The upper link of a camera arm hinges at each end on two short pivots, one from each side. Design that pivot.

Distances are from the arm's middle plane. The link holds a plastic bush of 5 mm bore, which lies from 9 to 14 mm. The wall outside it begins at 14.1 mm and is threaded M6 right through; it ends at 18 mm at the camera and at 18.5 mm at the crawler. On some of the walls a cover lies flat at 18 mm, so nothing may stand beyond that. The middle of the link is hollow and carries a cable: stay outside 9 mm.

The link swings through 47 degrees. If the camera is driven into an obstacle, one pivot carries up to 360 N across its axis. It works in sewage and must go in from outside with the link already in place. We use 600 a year.

The pivot has to pass through the wall's thread before it reaches the bush. A plain journal of 4.96 mm does that, since it is just smaller than the 5 mm hole that is drilled for the thread, and it runs in the bush with 0.04 mm of play. An M6 core may be as small as 4.92 mm, so that drill mustn't be any smaller. It is 5 mm long and ends at 9.1 mm, clear of the cable.

Behind it, 3.9 mm of M6 thread ends at 18 mm: flush with the wall at the camera, and 0.5 mm below its face at the crawler. There is no room for a head, so the outer face has a screwdriver slot 1.6 mm wide and 1.2 mm deep. Nothing clamps the thread, and the swinging link would work it loose, so thread lock must hold it at that depth.

The thread's leading edge stands only 0.52 mm above the journal, but left square it would meet the wall's first turn face on. A chamfer at 45 degrees takes up the whole of that step, so that the thread starts cleanly in the wall.

The load acts in the middle of the bush, 2.6 mm from the wall and 3.1 mm from the first full thread behind the chamfer. At that thread's root it bends the pivot with 360 × 3.1 / 10.7 mm³ = 104 MPa, well under the 205 MPa at which 316 stainless yields. The bush sees about 15 MPa. It is turned from 316 bar, which sewage doesn't rust.

The part in build123d (millimetres):

```python
"""Pivot stud. z = 0 is the wall's inner face, 14.1 mm from the arm's middle plane; z runs outward."""

import math
from build123d import *

EDGE = 0.3  # lead-in of turned edges
RUN = 0.04
BUSH_FLANGE = 1
CHANNEL_X = 13
CHANNEL_BUSH = (5, 7, 5, 11)
CHEEK_X = CHANNEL_X + BUSH_FLANGE + 0.1
PANEL_X = 18
CUT = Mode.SUBTRACT


def closed(stretches):
    """A face from single points and three-point arcs, joined by straight lines."""
    stretches, edges = [[Vector(p) for p in s] for s in stretches], []
    for this, following in zip(stretches, stretches[1:] + stretches[:1]):
        if len(this) == 3:
            edges.append(Edge.make_three_point_arc(*this))
        if (this[-1] - following[0]).length > 1e-6:
            edges.append(Edge.make_line(this[-1], following[0]))
    face = Face(Wire(edges))
    return face if face.normal_at().Z > 0 else -face


def outline(corners):
    """A polygon; a corner's third number rounds it."""
    stretches = []
    for k, corner in enumerate(corners):
        p = Vector(corner[:2])
        if len(corner) == 2:
            stretches.append([p])
            continue
        a, b = [(Vector(corners[i % len(corners)][:2]) - p).normalized() for i in (k - 1, k + 1)]
        half, r = math.acos(a.dot(b)) / 2, corner[2]
        stretches.append([p + a * (r / math.tan(half)), p + (a + b).normalized() * (r / math.sin(half) - r), p + b * (r / math.tan(half))])
    return closed(stretches)


def oblong(x0, x1, y0, y1, r=0):
    return outline([(*p, r) if r else p for p in ((x0, y0), (x1, y0), (x1, y1), (x0, y1))])


def pad(face, start, end, plane=Plane.XY, mode=Mode.ADD):
    extrude(plane.offset(start) * face, end - start, dir=plane.z_dir, mode=mode)


def pocket(face, start, end, plane=Plane.XY):
    pad(face, start, end, plane, CUT)


def steps(z, *stages):
    """Points (radius, z) of stages (diameter, end) or cones (diameter, diameter, end)."""
    points = []
    for *diameters, end in stages:
        points += [p for p in ((diameters[0] / 2, z), (diameters[-1] / 2, end)) if p not in points[-1:]]
        z = end
    return points


def turned(outside, inside=None, edge=EDGE):
    """Revolves a profile about z and chamfers its square edges, except where a side is too short; inside is a profile too, or a bore's diameter."""
    if not isinstance(inside, list):
        inside = steps(outside[0][1], (inside or 0, outside[-1][1]))
    ring, points = [Vector(p) for p in outside + inside[::-1]], []
    for before, p, after in zip(ring[-1:] + ring, ring, ring[1:] + ring[:1]):
        a, b = p - before, after - p
        if edge and p.X > 0 and a.normalized().cross(b.normalized()).Z > 0.999 and min(a.length, b.length) > 2.5 * edge:
            points += [p - a.normalized() * edge, p + b.normalized() * edge]
        else:
            points.append(p)
    revolve(Plane.XZ * closed([[p] for p in points]), Axis.Z)


journal = CHANNEL_BUSH[0] - RUN
lead_in = (6 - journal) / 2  # 45 degrees, from the journal up to the thread's crest
profile = steps(-CHANNEL_BUSH[2], (journal, 0), (journal, 6, lead_in), (6, PANEL_X - CHEEK_X))
slot = 1.2

top = profile[-1][1]
with BuildPart() as screw:
    turned(profile)
    pocket(oblong(-10, 10, -0.8, 0.8), top - slot, top)

result = screw.part
```
